Two cable troughs run side by side along an overhead beam, and this bracket carries them from the beam's vertical face. Each trough is 140 mm wide; their centre lines are 80 and 260 mm out from that face, and each is held there by one M6 screw from above. The trough floors lie 70 mm above the beam's underside, and the beam's face is flat from 18 mm above that underside. Troughs, hoses and an energy chain load one bracket with up to 400 N, mostly at the outer trough. Nobody can reach underneath with a spanner once the beam is up. With four to a machine, 240 are needed each year.

A 50 × 50 × 4 hollow section, 335 mm long, reaches 5 mm past the outer trough's edge. Its top lies at the trough floors and its bottom 20 mm above the beam's underside, so it is welded to flat metal all round.

Strength hardly matters: 400 N at 260 mm is 104 N m, about 11 MPa. The screws decide more. A 4 mm wall is too thin for a good M6 thread and the inside can't be reached, so the top wall has two 9 mm holes for blind rivet nuts, at 80 and 260 mm. The wall suits their grip of 2 to 5 mm.

It is sawn from S355 section, drilled in a jig and painted.

The part in CadQuery (millimetres):

```python
"""Trough bracket.

z runs out from the beam's face and y points up; the origin is on that face, in the middle of the section, 45 above the beam's underside.
"""

import cadquery as cq

RIVET_NUTS = {4: (6, 11, 5), 6: (9, 15, 6)}  # for walls thinner than the screw: hole, length, plain depth
BEAM = (250, 250, 9)
BEAM_X = 110
BEAM_RIGHT = BEAM_X + BEAM[0] / 2
BRACKET = (50, 50, 4)
BRACKET_L = 335
TROUGH_XS = (315, 495)


def corner_radius(wall, stated=None):
    return stated or 2 * wall


def hollow(w, h, wall, length, corner=None):
    """Cold-formed hollow section."""
    r = corner_radius(wall, corner)
    outer = cq.Workplane("XY").rect(w, h).extrude(length).edges("|Z").fillet(r)
    inner = (
        cq.Workplane("XY")
        .rect(w - 2 * wall, h - 2 * wall)
        .extrude(length)
        .edges("|Z")
        .fillet(r - wall)
    )
    return outer.cut(inner)


holes = (
    cq.Workplane("XZ", origin=(0, BRACKET[1] / 2, 0))
    .pushPoints([(0, x - BEAM_RIGHT) for x in TROUGH_XS])
    .circle(RIVET_NUTS[6][0] / 2)
    .extrude(BRACKET[2])
)

bracket = hollow(*BRACKET, BRACKET_L).cut(holes)

result = bracket
```
